On the side of a robot gripper, a housing brings out the electric lead and holds it against pulling; 600 are needed a year. Measure outward from the carrier's flat and upward from a line 13.7 mm below the robot's face: two M3x35 screws enter the flat at y ±6.6, z -1.8, and an air block 19.9 mm wide and 25.6 mm long, round below about the datum line, sits on the flat between z -5.3 and 13.5. The finished lead, with a 5 mm jacket and a plug too big to thread through a hole, rises 27.4 mm out, its five cores turn inward at z -7.9, the surrounding sleeve leaves an opening 25.6 mm wide with a round bottom on the same line, and a knock of 150 N can push upward under the lead.

Since the plug cannot pass through a hole, the outlet is a trough, open above and toward the carrier, and the lead is laid in from the side. It is milled from 6061 in three set-ups, tumbled and anodised black.

It is 25 mm wide, which leaves 0.3 mm a side in the sleeve. The 20 mm trough leaves walls of 2.5 mm. The end wall is 6.3 mm thick, so the M3 heads sink 3.3 mm and still bear on 3 mm.

A groove in that wall, 4.8 mm wide and 4.2 mm deep, squeezes the 5 mm jacket against the air block. The end wall stops on the block while the outlet stays 0.1 mm clear of the carrier, so the squeeze does not depend on screw torque. The groove is 19 mm long and opens into a 6 mm round pocket where the cores bend inward. Its upper edge is chamfered for the jacket.

The part in FreeCAD (millimetres):

```python
"""Outlet. A trough that takes the finished lead from its open side. Origin on the face toward the carrier, on the axis of the round underside."""

import FreeCAD as App
import Part
from FreeCAD import Vector

OUTLET_W, OUTLET_END, OUTLET_R, OUTLET_TOP_R = 25, -61.5, 3, 1.5
OUTLET_Z, OUTLET_TOP = 122.3, 13.5  # axis of its round underside, and its top above that
OUTLET_X, OUTLET_GAP = -29.6, 0.1  # flat on the carrier; the air block seats on it, the outlet stays clear
OUTLET_FACE = OUTLET_X - OUTLET_GAP
OUTLET_L = OUTLET_FACE - OUTLET_END
TROUGH_W, TROUGH_END = 20, -55.2  # the outlet is open above and toward the carrier
LEAD_X = -57
AIR_Z = 120.5
ELBOW_Z = 115.4
ELBOW_D = 6
OUTLET_SCREW_Y, OUTLET_SINK = 6.6, 3.3
GRIP_W = 4.8
GRIP_L = 19
CLEAR = {1.6: 1.8, 2.5: 2.9, 3: 3.4, 4: 4.5, 6: 6.6}
SINK = {3: 6, 4: 7.5, 6: 11}
LEAD_IN = 0.3
SIDES = (1, -1)
TOL = 1e-4


def flat_hole(d, depth, at, normal):
    """A hole with its mouth on a face with this outward normal."""
    return Part.makeCylinder(d / 2, depth, at - normal * depth, normal)


def outlet_section(width, top):
    """Square above and round below, about the outlet's axis."""
    r = width / 2
    left, right = Vector(0, -r, 0), Vector(0, r, 0)
    top_left, top_right = Vector(0, -r, top), Vector(0, r, top)
    return Part.Face(Part.Wire([
        Part.Arc(left, Vector(0, 0, -r), right).toShape(),
        Part.LineSegment(right, top_right).toShape(),
        Part.LineSegment(top_right, top_left).toShape(),
        Part.LineSegment(top_left, left).toShape(),
    ]))


lead, wall = LEAD_X - OUTLET_FACE, TROUGH_END - OUTLET_FACE

outlet = outlet_section(OUTLET_W, OUTLET_TOP).extrude(Vector(-OUTLET_L, 0, 0))
end_edges = [e for e in outlet.Edges
             if abs(e.CenterOfMass.x + OUTLET_L) < TOL and e.CenterOfMass.z < OUTLET_TOP - TOL]
outlet = outlet.makeFillet(OUTLET_R, end_edges)
top_edges = [e for e in outlet.Edges
             if abs(e.CenterOfMass.z - OUTLET_TOP) < TOL and e.CenterOfMass.x < -TOL]
outlet = outlet.makeFillet(OUTLET_TOP_R, top_edges)
outlet = outlet.cut(outlet_section(TROUGH_W, OUTLET_TOP).extrude(Vector(wall, 0, 0)))

for s in SIDES:
    seat = Vector(-OUTLET_L, s * OUTLET_SCREW_Y, AIR_Z - OUTLET_Z)
    outlet = outlet.cut(flat_hole(CLEAR[3], OUTLET_L + wall, seat, Vector(-1, 0, 0)))
    outlet = outlet.cut(flat_hole(SINK[3], OUTLET_SINK, seat, Vector(-1, 0, 0)))

# groove, open into the trough
r = GRIP_W / 2
a, b = Vector(0, r, OUTLET_TOP), Vector(lead, r, OUTLET_TOP)
c, d = Vector(lead, -r, OUTLET_TOP), Vector(0, -r, OUTLET_TOP)
groove = Part.Face(Part.Wire([
    Part.LineSegment(a, b).toShape(),
    Part.Arc(b, Vector(lead - r, 0, OUTLET_TOP), c).toShape(),
    Part.LineSegment(c, d).toShape(),
    Part.LineSegment(d, a).toShape(),
]))
outlet = outlet.cut(groove.extrude(Vector(0, 0, -GRIP_L)))
groove_edges = [e for e in outlet.Edges
                if abs(e.CenterOfMass.z - OUTLET_TOP) < TOL
                and abs(e.CenterOfMass.y) < r + TOL
                and lead - r < e.CenterOfMass.x < wall - TOL]
outlet = outlet.makeChamfer(LEAD_IN, groove_edges)

# the elbow's end touches the round end of the groove at the top of the hole, where the cylinder has its seam
outlet = outlet.cut(flat_hole(ELBOW_D, wall - lead + GRIP_W / 2,
                              Vector(wall, 0, ELBOW_Z - OUTLET_Z), Vector(1, 0, 0)))

result = outlet
Part.show(result)
```
